Three identical small keys on the console of a benchtop gas chromatograph, 4,500 a year, each pass a finger's push to a switch behind. Measured forward from the switch's 3.5 mm plunger at rest, the key runs in a round guide tube, 8.3 mm inside and 11.4 mm outside, which starts at 1.85 mm and opens in a sloping front 7.7 to 10.3 mm ahead, depending on the key's place. The switch clicks at about 2.5 N and bottoms after 0.4 mm at 3 N; the key must not come out forward or hold the switch down at rest, has to be found at a glance, and is wiped with ethanol.

A finger has to find the key in all three places, so it is 12.5 mm long and stands 2.2 to 4.8 mm out of the front. I mould it in ABS, coloured right through so that wear doesn't show.

The body is 7.8 mm across, which leaves 0.25 mm a side in the guide, and tapers by 0.5° a side to leave the mould. The front edge is rounded to 1.8 mm for the finger.

At the rear a 10.8 mm flange is too wide for the guide, so the key can't come out. It is 1.5 mm thick. That leaves 0.35 mm before the tube, and the tube can't press the key onto the switch.

A solid key would sink as it cools, so it is cored from behind to 1.4 mm walls and a 2 mm front. The plunger would slip into that 5 mm core, so a 1.2 mm web crosses it. The pressure on the web is 3 / (1.2 × 3.5) = 0.7 MPa.

CAD program (OpenSCAD, mm):

```openscad
// Small key.

$fn = 96;

DRAFT = 1;
SMALL_KEY = [7.8, 7.8, 12.5];  // wide, high, long
FILLET = 1.8;
eps = 0.01;

slope = tan(DRAFT / 2);

// Drafted round body with a filleted top edge.
module body(wide, length) {
    a = DRAFT / 2;
    z = length - FILLET;
    r = wide / 2 - z * slope - FILLET / cos(a);
    steps = 24;
    rotate_extrude()
        polygon(concat(
            [[0, 0], [wide / 2, 0]],
            [for (i = [0 : steps])
                let (t = a + (90 - a) * i / steps)
                [i == steps ? r : r + FILLET * cos(t),
                 i == steps ? length : z + FILLET * sin(t)]],
            [[0, length]]
        ));
}

// Two drafted pockets, one on each side of the web.
module core(wide, high, depth) {
    r = (wide - 2.8) / 2;
    web = 1.2 / 2;
    low = -1;
    top = depth + 1;
    difference() {
        translate([0, 0, -eps])
            cylinder(h = depth + eps, r1 = r + eps * slope, r2 = r - depth * slope);
        rotate([90, 0, 0])
            linear_extrude(high, center = true)
                polygon([
                    [-web - low * slope, low],
                    [web + low * slope, low],
                    [web + top * slope, top],
                    [-web - top * slope, top]
                ]);
    }
}

// Cored from behind, with a web that presses the switch.
module make_key(wide, high, length) {
    difference() {
        union() {
            body(wide, length);
            cylinder(h = 1.5, d = wide + 3);
        }
        core(wide, high, length - 2);
    }
}

make_key(SMALL_KEY[0], SMALL_KEY[1], SMALL_KEY[2]);
```
